Design the cover that closes a servo's gear room, holds the upper shaft ends and bolts the servo to its bracket. It must keep out water to IP67.

Datum: joint plane z = 0, x from the case's centre.
- Case below: outline 40.5 × 20.2, spigot 2 high and 1 inside it, 0.8 seal cord round its foot. M2 screws on 35.4 × 15.1 reach z = 6.4.
- Bracket: top face at z = 0, arms 41 apart, M4 screws on 49 × 10; 60 mm free lengthwise.
- Output, x = 10.25: bearing 13 × 3.5 from z = 8.6, 383 N; above it a 5.96 shaft with an O-ring of 0.8 cord.
- Bushes at x = −0.75 and −9.9: 3.52 × 2.5, flange against z = 8.6, up to 350 N. Pins end at z = 11.6.
- Gears: up to 17.6 across, to z = 8.25.
- An arm sweeps above z = 14.9.

Build rate: 20,000 a year.

The cover takes 383 N at a bearing and 350 N at a bush while staying watertight, so it is milled from 6061-T6 and anodised. The outside is cut first; then gear room, bearing seat and bush seats in one set-up, which keeps the shafts in line.

- The ears are 3.1 mm thick with their undersides in the joint plane, so the bracket's load goes straight into the cover. Their 4.5 mm holes clear M4.
- The gear room is 18 mm wide, 0.2 mm clear of the largest gear on each side.
- Behind the bearing the ceiling is hollowed to a 1.2 mm roof to save mass, except for a 5.8 mm rib that carries both bushes.
- A 14 mm boss houses the O-ring in a 7.2 mm gland and ends at 14.1 mm, 0.8 mm below the arm.
- The M2 holes are blind, drilled 8.4 mm deep, so no water gets in at the screws' upper ends.

CAD program (CadQuery, mm):

```python
"""Top cover."""

import cadquery as cq

CASE_L, CASE_W, CASE_R = 40.5, 20.2, 1.3
COVER_H = 12.5
SCREW_INSET = 2.55
SCREW_PITCH = (CASE_L - 2 * SCREW_INSET, CASE_W - 2 * SCREW_INSET)
SCREW_D = 2
LAND = 0.4
GLAND_W = 0.6
GLAND_H = 1.1
SPIGOT, SPIGOT_H = LAND + GLAND_W, 2
REBATE, REBATE_H = SPIGOT - 0.03, SPIGOT_H + 0.1
LEAD_IN, SMALL_LEAD_IN = 0.3, 0.15
EAR_SPAN, EAR_T, EAR_R = 54.5, 3.1, 1.8
MOUNT_PITCH, MOUNT_D, MOUNT_SLOT = (49, 10), 4.5, 2.6
CROWN_CUT, CROWN_H = 6, 2.2
BOSS_D, BOSS_H = 14, 1.6
BRIGHT_CHAMFER, BOSS_BLEND, EAR_BLEND = 0.6, 0.5, 0.3
EDGE_BREAK, EAR_BREAK_X, LEDGE_BREAK_L = 0.15, 22.2, 3  # the broken edges of ears and ledges run out short of the walls
SHAFT_HOLE = 6.3
GEAR_ROOM_W, GEAR_ROOM_H = 18, 8.6
RIB_W, RIB_X, COVER_ROOF = 5.8, 2.5, 1.2  # the ceiling is hollowed round a rib that carries both bushes
COVER_THREAD_H, COVER_DRILL_H, COVER_TAP_DRILL = 7.2, 8.4, 1.6  # from the seam
SHAFT_GLAND_D, SHAFT_GLAND_H = 7.2, 1.3
STAGE_3 = (0.3, 12, 49)
STAGE_4 = (0.5, 10, 34)


def centres(stage):
    return stage[0] * (stage[1] + stage[2]) / 2


OUTPUT_X = CASE_L / 2 - 10
CENTRE_X = OUTPUT_X - centres(STAGE_4)
FAR_X = CENTRE_X - centres(STAGE_3)
LIGHT_PRESS = 0.01
BUSH_SEAT = 3.5
BUSH_L = 2.5
BUSH_PILOT = 3.3
BUSH_PILOT_H = 3.1
BEARING = (6, 13, 3.5, 8.2)
BEARING_SEAT = BEARING[1] - LIGHT_PRESS
RING_RELIEF_D, RING_RELIEF_H = 11, 0.2  # clears the inner ring
PIN_SPOTS = [(CENTRE_X, 0), (FAR_X, 0)]
UP = (True, True, False)


def joint_outline(inset):
    """The case's outline drawn in by inset, its corners centred on the screws."""
    return (
        cq.Sketch()
        .rect(CASE_L - 2 * inset, CASE_W - 2 * inset)
        .vertices()
        .fillet(SCREW_INSET - inset)
        .reset()
    )


def ear_outline():
    """Both ears, their holes slotted outward."""
    return (
        cq.Sketch()
        .rect(EAR_SPAN, CASE_W)
        .vertices()
        .fillet(EAR_R)
        .reset()
        .rarray(*MOUNT_PITCH, 2, 2)
        .circle(MOUNT_D / 2, mode="s")
        .reset()
        .rarray(EAR_SPAN, MOUNT_PITCH[1], 2, 2)
        .rect(EAR_SPAN - MOUNT_PITCH[0], MOUNT_SLOT, mode="s")
        .reset()
        .clean()
    )


def ceiling_hollow():
    """A lane on each side of the bushes' rib, and round its end."""
    inner, outer = RIB_W / 2, GEAR_ROOM_W / 2
    lane = outer - inner
    middle = inner + lane / 2
    lane_end = RIB_X - lane / 2
    return (
        cq.Workplane("XY", origin=(0, 0, GEAR_ROOM_H))
        .moveTo(lane_end, outer)
        .lineTo(-OUTPUT_X, outer)
        .threePointArc((-OUTPUT_X - outer, 0), (-OUTPUT_X, -outer))
        .lineTo(lane_end, -outer)
        .threePointArc((RIB_X, -middle), (lane_end, -inner))
        .lineTo(-OUTPUT_X, -inner)
        .threePointArc((-OUTPUT_X - inner, 0), (-OUTPUT_X, inner))
        .lineTo(lane_end, inner)
        .threePointArc((RIB_X, middle), (lane_end, outer))
        .close()
    )


ledge_h = COVER_H - CROWN_H
case = cq.Workplane("XY").box(CASE_L, CASE_W, ledge_h, centered=UP).edges("|Z").fillet(CASE_R)
case_foot = cq.selectors.BoxSelector(
    (-CASE_L / 2 - 1, -CASE_W / 2 - 1, EAR_T - 0.01),
    (CASE_L / 2 + 1, CASE_W / 2 + 1, EAR_T + 0.01),
)
cover = (
    cq.Workplane("XY")
    .box(EAR_SPAN, 2 * CASE_W, EAR_T, centered=UP)
    .union(case)
    .edges(case_foot)
    .fillet(EAR_BLEND)
    .intersect(cq.Workplane("XY").placeSketch(ear_outline()).extrude(ledge_h))
    .edges(">Z")
    .chamfer(EDGE_BREAK)
)

# only the ledges' corners are broken
ledges = cq.Workplane("XY", origin=(0, 0, ledge_h - EDGE_BREAK))
cover = cover.union(
    ledges.box(CASE_L, CASE_W - 2 * LEDGE_BREAK_L, EDGE_BREAK, centered=UP).union(
        ledges.box(CASE_L - 2 * LEDGE_BREAK_L, CASE_W, EDGE_BREAK, centered=UP)
    )
)

# the ears' broken edges
plate = cq.Workplane("XY").placeSketch(ear_outline()).extrude(EAR_T).edges(">Z").chamfer(EDGE_BREAK)
cover = cover.cut(
    cq.Workplane("XY")
    .rarray(2 * EAR_BREAK_X + CASE_W, 1, 2, 1)
    .box(CASE_W, 2 * CASE_W, EAR_T, centered=UP)
    .cut(plate)
)

crown = (
    cq.Workplane("XY", origin=(0, 0, ledge_h))
    .box(CASE_L, CASE_W, CROWN_H, centered=UP)
    .edges("|Z")
    .chamfer(CROWN_CUT)
    .edges(">Z")
    .chamfer(BRIGHT_CHAMFER)
)
boss = (
    cq.Workplane("XY", origin=(OUTPUT_X, 0, COVER_H))
    .circle(BOSS_D / 2)
    .extrude(BOSS_H)
    .edges(">Z")
    .chamfer(BRIGHT_CHAMFER)
)
cover = (
    cover.union(crown)
    .union(boss)
    .edges("%CIRCLE")
    .filter(lambda e: abs(e.Center().z - COVER_H) < 1e-3)
    .fillet(BOSS_BLEND)
)

gland_mouth = cq.selectors.BoxSelector(
    (-(CASE_L - LAND) / 2, -(CASE_W - LAND) / 2, -0.01),
    ((CASE_L - LAND) / 2, (CASE_W - LAND) / 2, 0.01),
)
cover = (
    cover.cut(cq.Workplane("XY").placeSketch(joint_outline(LAND)).extrude(GLAND_H))
    .edges(gland_mouth)
    .chamfer(SMALL_LEAD_IN)
    # for the middle case's spigot
    .cut(cq.Workplane("XY").placeSketch(joint_outline(REBATE)).extrude(REBATE_H))
    .cut(cq.Workplane("XY").slot2D(2 * OUTPUT_X + GEAR_ROOM_W, GEAR_ROOM_W).extrude(GEAR_ROOM_H))
    .cut(ceiling_hollow().extrude(COVER_H - COVER_ROOF - GEAR_ROOM_H))
)

ceiling = cq.Workplane(cq.Plane((0, 0, GEAR_ROOM_H), (1, 0, 0), (0, 0, -1)))
output = [(OUTPUT_X, 0)]
cover = (
    cover.copyWorkplane(ceiling)
    # bearing seat and O-ring gland
    .pushPoints(output)
    .cskHole(BEARING_SEAT, BEARING_SEAT + 2 * LEAD_IN, 90, depth=BEARING[2])
    .pushPoints(output)
    .hole(RING_RELIEF_D, BEARING[2] + RING_RELIEF_H)
    .pushPoints(output)
    .hole(SHAFT_GLAND_D, BEARING[2] + SHAFT_GLAND_H)
    .pushPoints(output)
    .hole(SHAFT_HOLE)
    # bush seats
    .pushPoints(PIN_SPOTS)
    .cskHole(BUSH_SEAT, BUSH_SEAT + 2 * SMALL_LEAD_IN, 90, depth=BUSH_L)
    .pushPoints(PIN_SPOTS)
    .hole(BUSH_PILOT, BUSH_PILOT_H)
)

# M2 threads
screws = cq.Workplane("XY").rarray(*SCREW_PITCH, 2, 2)
cover = cover.cut(screws.circle(SCREW_D / 2).extrude(COVER_THREAD_H))
screws = cq.Workplane("XY").rarray(*SCREW_PITCH, 2, 2)
cover = cover.cut(screws.circle(COVER_TAP_DRILL / 2).extrude(COVER_DRILL_H))

result = cover
```
